First gear of a servo's reduction, running at up to 9,240 rpm with 0.155 N·m at the motor's current limit, in both directions.

Zero is the motor's mounting face, millimetres along the shaft. The shaft is 3 across and ends at 5.5; a flat 0.4 deep starts at 2.2. The driven wheel lies at 2.7 to 5.2, on an axis 20 away: 86 teeth, module 0.4, 20°, shift -0.35. A fixed roof hangs over the shaft at 6.2, with a round space 7.5 across below it. The motor goes in with the pinion already mounted, through a 10 mm hole. There is grease on the teeth. It can't be allowed to slip or work loose over the servo's life, and the motor's bearings shouldn't be hammered when it goes on. Quantity is 800 a year.

The centres and module leave 100 − 86 = 14 teeth. With a shift of +0.35 the tips reach 6.6 mm, which passes the hole and turns freely under the roof. The root circle is 4.9 mm, so 0.9 mm of steel is left round the shaft.

The force is only 0.155 / 0.0028 = 55 N, but this pinion turns faster than any other gear in the servo. I use 16MnCr5, hobbed and case hardened, with tips shortened to 0.9 of the module so that they keep a soft core.

A press fit would load the motor's bearings. Instead the bore is broached with a flat, 0.03 mm over the shaft, and bonded: the flat drives and the compound holds. A conical mouth, 0.7 mm deep, leads it over the shaft's end and clears the step where the flat begins.

It is 3.5 mm long and overlaps the wheel by 0.5 mm on each side.

CAD program (CadQuery, mm):

```python
"""Motor pinion. Bonded on the motor's shaft, and driven by its flat.
z = 0 is its end toward the motor, 2.2 mm from the motor's mounting face."""

import math
import cadquery as cq

LEAD_IN = 0.3


class Gear:
    def __init__(self, module, teeth, shift, face, thinned, addendum=1, pressure_angle=20):
        self.module = module
        self.teeth = teeth
        self.shift = shift
        self.face = face
        self.thinned = thinned
        self.addendum = addendum
        self.pressure_angle = pressure_angle


SHORT_TIP = 0.9
MOTOR_PINION = Gear(0.4, 14, 0.35, 3.5, 0.04, SHORT_TIP)
PILOT_PLAY = 0.03
MOTOR_SHAFT_D = 3
MOTOR_FLAT = 0.4
MOTOR_PINION_BORE = MOTOR_SHAFT_D + PILOT_PLAY  # room for the retaining compound


def polar(radius, degrees):
    return radius * math.cos(math.radians(degrees)), radius * math.sin(math.radians(degrees))


def mouth(d, size=LEAD_IN):
    """The lead-in chamfer of a hole that goes up from z = 0."""
    return cq.Workplane(obj=cq.Solid.makeCone(d / 2 + size, d / 2, size))


def tip_diameter(gear):
    return gear.module * (gear.teeth + 2 * gear.addendum + 2 * gear.shift)


def root_diameter(gear):
    return gear.module * (gear.teeth - 2.5 + 2 * gear.shift)


def teeth(gear):
    """The outline of involute teeth, one of them centred on +x."""
    angle = math.radians(gear.pressure_angle)
    base = gear.module * gear.teeth / 2 * math.cos(angle)
    tip, root = tip_diameter(gear) / 2, root_diameter(gear) / 2
    at_base = (math.pi / 2 + 2 * gear.shift * math.tan(angle) - gear.thinned / gear.module) / gear.teeth + math.tan(angle) - angle
    radii = [base + (tip - base) * k / 4 for k in range(5)]
    rolls = [math.acos(min(1, base / r)) for r in radii]
    flank = [(r, math.degrees(at_base - math.tan(roll) + roll)) for r, roll in zip(radii, rolls)]
    pitch, at_foot = 360 / gear.teeth, flank[0][1]
    outline = cq.Workplane("XY").moveTo(*polar(root, -at_foot))
    for middle in (k * pitch for k in range(gear.teeth)):
        rising = [polar(r, middle - half) for r, half in flank]
        falling = [polar(r, middle + half) for r, half in reversed(flank)]
        outline = (
            outline.lineTo(*rising[0])
            .spline(rising[1:], includeCurrent=True)
            .threePointArc(polar(tip, middle), falling[0])
            .spline(falling[1:], includeCurrent=True)
            .lineTo(*polar(root, middle + at_foot))
            .threePointArc(polar(root, middle + pitch / 2), polar(root, middle + pitch - at_foot))
        )
    return outline.close()


def flatted(d):
    """The section of the motor's shaft, with its flat."""
    x = d / 2 - MOTOR_FLAT
    y = math.sqrt((d / 2) ** 2 - x**2)
    return cq.Workplane("XY").moveTo(x, -y).lineTo(x, y).threePointArc((-d / 2, 0), (x, -y)).close()


result = (
    teeth(MOTOR_PINION)
    .extrude(MOTOR_PINION.face)
    .cut(flatted(MOTOR_PINION_BORE).extrude(MOTOR_PINION.face))
    .cut(mouth(MOTOR_PINION_BORE - 2 * MOTOR_FLAT, MOTOR_FLAT + LEAD_IN))
)
```
